This closes one end of a stainless control cabinet. The opening is 340 mm wide and 282 high, between square tubes whose outer corners have a 5 mm radius. Measured from the opening's middle, rearward and up, it carries a filter fan at (80, 10): 0.5 kg, a 124 mm square cut-out, four M3 screws on a 134 mm square, put in from outside. Three M20 cable glands sit at (-130, -80), (-130, -30) and (-90, -80), with lock nuts inside. Spray hits the outside, and there's no room to hold nuts behind the fan. 60 a year.

I use a flat 304 sheet of 338 x 280 mm that is welded to the tubes. Set back 5 mm from their outer faces, its edge faces flat metal instead of the rounded corners. A sheet that filled the opening exactly would have no play, and a welded opening of this size can easily come out 1 mm small; then the sheet wouldn't go in. My outline leaves a nominal 1 mm on each side, which the weld fills all round, and the holes are placed from the middle.

The fan decides the thickness. Its screws can't have nuts, so the M3 threads are cut in the sheet itself: 3 mm gives six turns, where 1.5 mm would give three. The same thickness stays flat under the fan's flange.

One laser programme cuts the outline, the fan's square with 3 mm corners and three 20.5 mm gland holes. The four M3 holes are drilled and tapped in a jig afterwards. There are no folds, because the tubes all round already stiffen the edges.

CAD program (build123d, mm):

```python
"""Cabinet left side."""

from functools import cache
from typing import NamedTuple
from build123d import *

Z = Vector(0, 0, 1)
BOTH = (-1, 1)
ON_BASE = (Align.CENTER, Align.CENTER, Align.MIN)
PITCH = {3: 0.5, 4: 0.7, 5: 0.8, 6: 1, 8: 1.25, 10: 1.5, 16: 2}  # ISO 261 coarse
LEAD = 0.5  # lead-in chamfer
EDGE_BREAK = 0.3  # chamfer of the cut rims that a hand meets
DEPTH = 1240
TUBE = 90
INNER_Y = DEPTH / 2 - TUBE
RAIL_TOP = 180
CABINET_Y = 100
CABINET_TOP = 552
SHEET_T = 3
SIDE_Y, SIDE_Z = (CABINET_Y + TUBE, INNER_Y), (RAIL_TOP, CABINET_TOP - TUBE)
SIDE_PLAY = 1  # on each side, for the welded frame's tolerance; the weld fills it
FAN_AT, POWER_GLAND_AT = (80, 10), (-90, -80)  # on the side sheets
GLAND_AT = (-130, -80)
STATION_GLAND_AT = (-130, -30)
FAN_CUT = 124
FAN_SCREWS = 134
GLAND_HOLE = 20.5


class Bore(NamedTuple):
    """A hole from its mouth inward. A blind tapped one runs on at its core size."""

    at: Vector
    along: Vector
    d: float
    depth: float
    kind: str = "drill"
    blind: bool = False
    pitch: float = 0
    sink: float = 0


def drilled(points, along, d, depth, **more):
    return [Bore(Vector(p), along, d, depth, **more) for p in points]


def tapped(points, along, d, depth, blind=False, pitch=0):
    return drilled(points, along, d, depth, kind="tap", blind=blind, pitch=pitch or PITCH[d])


def pilot(bore):
    """Diameter and full depth of what is drilled before the tap or reamer."""
    if bore.kind == "tap":
        return round(bore.d - bore.pitch + 0.01, 1), bore.depth + 2 * bore.pitch * bore.blind
    if bore.kind == "ream":
        return round(bore.d - 0.2, 1), bore.depth
    return bore.d, bore.depth


def spot(at, out, x=None):
    """The place at a point whose z points out."""
    return Plane(Vector(at), x_dir=x, z_dir=out).location


def cut_bores(bores):
    for bore in bores:
        with Locations(spot(bore.at, bore.along)):
            Cylinder(bore.d / 2, bore.depth, align=ON_BASE, mode=Mode.SUBTRACT)
            if bore.blind and bore.kind == "tap":
                Cylinder(pilot(bore)[0] / 2, pilot(bore)[1], align=ON_BASE, mode=Mode.SUBTRACT)
            if bore.blind and bore.kind == "ream":
                with Locations(Z * bore.depth):
                    Cone(bore.d / 2, 0, 0.3 * pilot(bore)[0], align=ON_BASE, mode=Mode.SUBTRACT)
            if bore.sink:
                over = LEAD * (bore.kind == "nut")
                with Locations(Z * -over):
                    Cone(bore.sink / 2 + over, bore.d / 2, (bore.sink - bore.d) / 2 + over, align=ON_BASE, mode=Mode.SUBTRACT)


def grid(dx, dy, z=0):
    return [Vector(i * dx / 2, j * dy / 2, z) for i in BOTH for j in BOTH]


def plate(w, h, r=0, holes=()):
    """A flat rectangle about the origin with round holes (x, y, d)."""
    with BuildSketch(mode=Mode.PRIVATE) as sketch:
        RectangleRounded(w, h, r) if r else Rectangle(w, h)
        pierce(holes)
    return sketch.sketch


def pierce(holes):
    for x, y, d in holes:
        with Locations((x, y)):
            Circle(d / 2, mode=Mode.SUBTRACT)


def sized(points, d):
    return [(Vector(p).X, Vector(p).Y, d) for p in points]


def sheet(flat, thickness, bores=(), broken=()):
    with BuildPart() as part:
        extrude(flat, thickness, dir=Z)
        for side in broken:
            chamfer(part.faces().sort_by(Axis.Z)[side].outer_wire().edges(), EDGE_BREAK)
        cut_bores(bores)
    return part.part


LEFT_GLANDS = [GLAND_AT, STATION_GLAND_AT, POWER_GLAND_AT]
FAN_BORES = tapped([Vector(FAN_AT) + p for p in grid(FAN_SCREWS, FAN_SCREWS)], Z, 3, SHEET_T)


def side_plate(*holes):
    wide, high = (b - a - 2 * SIDE_PLAY for a, b in (SIDE_Y, SIDE_Z))
    return plate(wide, high, 0, holes)


def left_side_flat():
    with BuildSketch(mode=Mode.PRIVATE) as sketch:
        add(side_plate(*sized(LEFT_GLANDS, GLAND_HOLE)))
        with Locations(FAN_AT):
            RectangleRounded(FAN_CUT, FAN_CUT, 3, mode=Mode.SUBTRACT)
    return sketch.sketch


@cache
def make_cabinet_left_side():
    return sheet(left_side_flat(), SHEET_T, FAN_BORES)


result = make_cabinet_left_side()
```
